A two-pole induction motor inside a conveyor drum needs a conducting cage in its laminated rotor core: a bar in every slot, all joined at both ends.

- Core: 64 mm long, with 15 closed slots skewed by 30° from end to end. Each slot is pear-shaped, 21 mm² in section, and lies between 9.2 and 17.1 mm from the axis.
- After the cage is in, the core's outside is ground to 35.5 mm.
- The wound stator, with a 36 mm bore, is then slid over the rotor.
- The shaft is up to 14 mm across beside the core.
- Fixed bearing bosses begin 19.5 mm from each end face of the core.
- Output 120 W at 2,778 rpm, from a field turning at 3,000 rpm. Heat made in the rotor must stay low, as the drum is sealed.
- Surrounded by oil.
- 4,000 a year.

Slip turns 120 W × 222 / 2,778 = 9.6 W into heat in the cage, and poorer metal would raise that. I therefore cast it in aluminium of 99.7% purity, since a housing alloy conducts less well. Die casting through the core fills all 15 skewed slots and both end rings in one shot, with no joints between bar and ring.

In a two-pole field with 15 bars, a ring carries 1 / (2 × sin 12°) = 2.4 times the current of one bar. Each ring is 12 mm high with a section of about 93 mm², over four times that of a bar, so its current density is lower than the bar's. It still ends 7.5 mm short of the bearing boss.

The rings reach from 17 to 34.6 mm across. That covers the full depth of the bars, clears the shaft by 1.5 mm, and stays below the ground 35.5 mm, so the wheel cuts only the core. Their sides have 5° of draft, to leave the die.

The model, in build123d:

```python
"""Rotor cage."""

from math import acos, degrees, radians, tan
from build123d import *

DRAFT = 1.5
STACK_L = 64
BARS, SKEW, BAR_HEAD, BAR_FOOT = 15, 30, (15.2, 1.9), (10, 0.8)  # centre and radius of each end of a bar
END_RING_D, END_RING_BORE, END_RING_H = 34.6, 17, 12


def section(points):
    """Half section of a round piece from (diameter, z) or (diameter, z, corner radius)."""
    with BuildSketch(Plane.XZ) as half:
        Polygon(*[(d / 2, z) for d, z, *_ in points], align=None)
        for d, z, *radius in points:
            if radius:
                fillet(half.vertices().sort_by_distance((d / 2, z, 0))[0], radius[0])
    return half.sketch.face()


def turned(points):
    with BuildPart() as piece:
        revolve(section(points), Axis.Z)
    return piece.part


def drafted(height, angle=DRAFT):
    """What a diameter loses over a drafted height."""
    return 2 * height * tan(radians(angle))


def rotor_bars():
    """Pear-shaped, between teeth of even width."""
    flank = degrees(acos((BAR_FOOT[1] - BAR_HEAD[1]) / (BAR_HEAD[0] - BAR_FOOT[0])))
    with BuildSketch() as bar:
        with BuildLine():
            head = CenterArc((BAR_HEAD[0], 0), BAR_HEAD[1], -flank, 2 * flank)
            foot = CenterArc((BAR_FOOT[0], 0), BAR_FOOT[1], flank, 360 - 2 * flank)
            Line(head @ 1, foot @ 0)
            Line(foot @ 1, head @ 0)
        make_face()
    skewed = Solid.extrude_linear_with_rotation(bar.sketch.face(), (0, 0, 0), (0, 0, STACK_L), SKEW)
    return [skewed.rotate(Axis.Z, 360 * k / BARS) for k in range(BARS)]


def end_ring(face, out):
    top, less = face + out * END_RING_H, drafted(END_RING_H, 5)
    return turned([(END_RING_BORE, face), (END_RING_D, face), (END_RING_D - less, top, 1), (END_RING_BORE + less, top, 1)])


with BuildPart() as cage:
    add(rotor_bars())
    add([end_ring(0, -1), end_ring(STACK_L, 1)])

result = cage.part
```
